- A circuit breaker must trip on a lasting overload. In each pole this part takes heat from a flat brass heater, bends, and pushes a trip bar with an M3 screw.
- Datum: the line of two 3 mm rivets, 10 mm apart, that fix its foot flat on the heater.
- The screw sits on the centre line, 51.5 mm above the rivets. It is turned from the heater's side to set the breaker, then locked with a nut.
- The heater's flat face begins 5.5 mm below the rivets and ends 39.5 mm above them. The case's ceiling is 60.5 mm above them.
- The bar trips after the screw has moved 1.3 mm away from the heater, against about 17 N. Allow 0.2 mm more for play.
- At the trip point the heater is at 115 °C in a room at 40 °C.
- Three per breaker, 60,000 a year.

A flat strip is enough, because the heater does the heating and the blade only has to bend. It is stamped from copper-cored bimetal. The core carries heat up to the part that stands above the heater, and the high-expansion side lies on the heater, so the blade bends away from it.

The blade is 62 mm long, 24 mm wide and 1.5 mm thick, with about 48.5 mm free below the screw. At 19e-6 per K, 75 K bends it by 19e-6 × 75 × 48.5² / 1.5 = 2.2 mm. The 17 N push it back by about 0.6 mm, which leaves 1.6 mm for the 1.5 mm needed. A 1 mm strip would bend 3.4 mm but give back 1.9 mm, so it would deliver less.

In 1.5 mm of sheet an M3 thread has only three turns. I draw up a collar 1.2 mm high, which makes 2.7 mm, or five turns. The foot has two 3.1 mm rivet holes, so it cannot twist.

CAD program (OpenSCAD, mm):

```openscad
// Bimetal. Flat, along y, with its back, the side on the heater, on z = 0.
// The line of the rivets is at y = 30.5.

$fn = 96;

BIMETAL_T = 1.5;
BIMETAL_W = 24;
BIMETAL_H = [25.5, 87.5];
BIMETAL_R = 1.5;
BLADE_RIVET = [5, 30.5];
BLADE_RIVET_D = 3;
ADJUSTER_H = 82;
ADJUSTER_D = 3;
ADJUSTER_COLLAR = 1.2;

eps = 0.01;

module holes(d, places) {
    for (p = places)
        translate(p) circle(d = d);
}

// A tapped collar drawn up out of sheet that lies on z = 0.
module collar(d, t, high) {
    difference() {
        union() {
            children();
            cylinder(d = d + t, h = t + high);
        }
        translate([0, 0, -eps]) cylinder(d = d, h = t + high + 2 * eps);
    }
}

BLADE_RIVETS = [for (s = [-1, 1]) [s * BLADE_RIVET[0], BLADE_RIVET[1]]];

module strip() {
    linear_extrude(BIMETAL_T)
        difference() {
            translate([0, (BIMETAL_H[0] + BIMETAL_H[1]) / 2])
                offset(r = BIMETAL_R)
                    square([BIMETAL_W - 2 * BIMETAL_R,
                            BIMETAL_H[1] - BIMETAL_H[0] - 2 * BIMETAL_R], center = true);
            holes(BLADE_RIVET_D + 0.1, BLADE_RIVETS);
        }
}

translate([0, ADJUSTER_H, 0])
    collar(ADJUSTER_D, BIMETAL_T, ADJUSTER_COLLAR)
        translate([0, -ADJUSTER_H, 0]) strip();
```
